Two parallel shafts in a rack lift must rock in opposite directions by the same angle, ±30°, and gears tie them together. The shafts are ground hexagons, 30 mm across flats, 90 mm apart, and both hexagons stand the same way round in mid-stroke. Each gear passes up to 110 N·m. On its shaft it sits between a lifting arm, whose face is the datum, and a bearing's flange 26.5 mm further out, and it also has to hold the arm in place sideways. Links beside the arm swing to within 39 mm of the shaft's axis and reach 10 mm out from the arm's face. Grease is renewed rarely. Each robot uses two pairs, so 1,200 gears a year.

Equal and opposite motion at 90 mm centres means two equal gears of 90 mm pitch diameter; module 3 gives 30 teeth. The tooth force is 110 / 0.045 = 2.4 kN, and over a 15 mm face the root sees about 150 MPa. That is modest for 42CrMo4, but the same few teeth always work, so they are induction hardened after hobbing.

The tips reach 48 mm, which is 9 mm into the links' path. An 11 mm hub therefore holds the teeth out beyond them, and the whole gear is 26 mm long, all but filling the space so that it locates the arm. An M5 set screw in the hub fixes it.

The bore is broached to the hexagon. I turn the teeth a quarter of a pitch off the flats, so that two identical gears side by side mesh with both shafts level: one part number serves all four places.

The model, in FreeCAD:

```python
"""Timing gear. Its teeth stand a quarter of a pitch off the hexagon, so that two alike mesh.

The teeth's outer face, toward the bearing, is z = 0; the hub's end, z = 26, lies against the arm's face.
"""

import math
import FreeCAD as App
import Part
from FreeCAD import Vector

HEX_AF = 30
GEAR_MODULE, GEAR_TEETH, GEAR_W, GEAR_HUB_D, GEAR_HUB, BACKLASH = 3, 30, 15, 50, 11, 0.1  # a pair at each end, beside the bearings


def sin(angle):
    return math.sin(math.radians(angle))


def cos(angle):
    return math.cos(math.radians(angle))


def tan(angle):
    return math.tan(math.radians(angle))


def hexagon(across_flats):
    corner_r = across_flats / 2 / cos(30)
    points = [Vector(corner_r * cos(60 * k), corner_r * sin(60 * k), 0) for k in range(6)]
    return Part.Face(Part.makePolygon(points + points[:1]))


def gear_outline(module, teeth, first_tooth, backlash=BACKLASH):
    """Involute spur teeth, 20 degrees."""
    pitch_r = module * teeth / 2
    base_r, tip_r, root_r = pitch_r * cos(20), pitch_r + module, pitch_r - 1.25 * module
    foot_r = max(base_r, root_r + 0.3 * module)

    def half_tooth(r):
        pressure = math.degrees(math.acos(base_r / r))
        return 90 / teeth - math.degrees(backlash / 2 / pitch_r) + math.degrees(tan(20) - tan(pressure)) - 20 + pressure

    def at(r, angle):
        return Vector(r * cos(angle), r * sin(angle), 0)

    edges = []
    for k in range(teeth):
        middle, step = first_tooth + 360 * k / teeth, 360 / teeth
        rising = [at(r, middle - half_tooth(r)) for r in (foot_r, pitch_r, tip_r)]
        falling = [at(r, middle + half_tooth(r)) for r in (tip_r, pitch_r, foot_r)]
        root = [falling[-1], at(root_r - 0.03 * module, middle + step / 2), at(foot_r, middle + step - half_tooth(foot_r))]
        edges += [Part.Arc(*arc).toShape() for arc in (rising, [rising[-1], at(tip_r, middle), falling[0]], falling, root)]
    return Part.Face(Part.Wire(edges))


gear = gear_outline(GEAR_MODULE, GEAR_TEETH, 90 / GEAR_TEETH).extrude(Vector(0, 0, GEAR_W))
hub = Part.makeCylinder(GEAR_HUB_D / 2, GEAR_HUB, Vector(0, 0, GEAR_W))
gear = gear.fuse(hub).removeSplitter()
gear = gear.cut(hexagon(HEX_AF).extrude(Vector(0, 0, GEAR_W + GEAR_HUB)))
gear = gear.cut(Part.makeCylinder(5 / 2, GEAR_HUB_D, Vector(0, 0, GEAR_W + GEAR_HUB / 2), Vector(0, 1, 0)))

result = gear
Part.show(result)
```
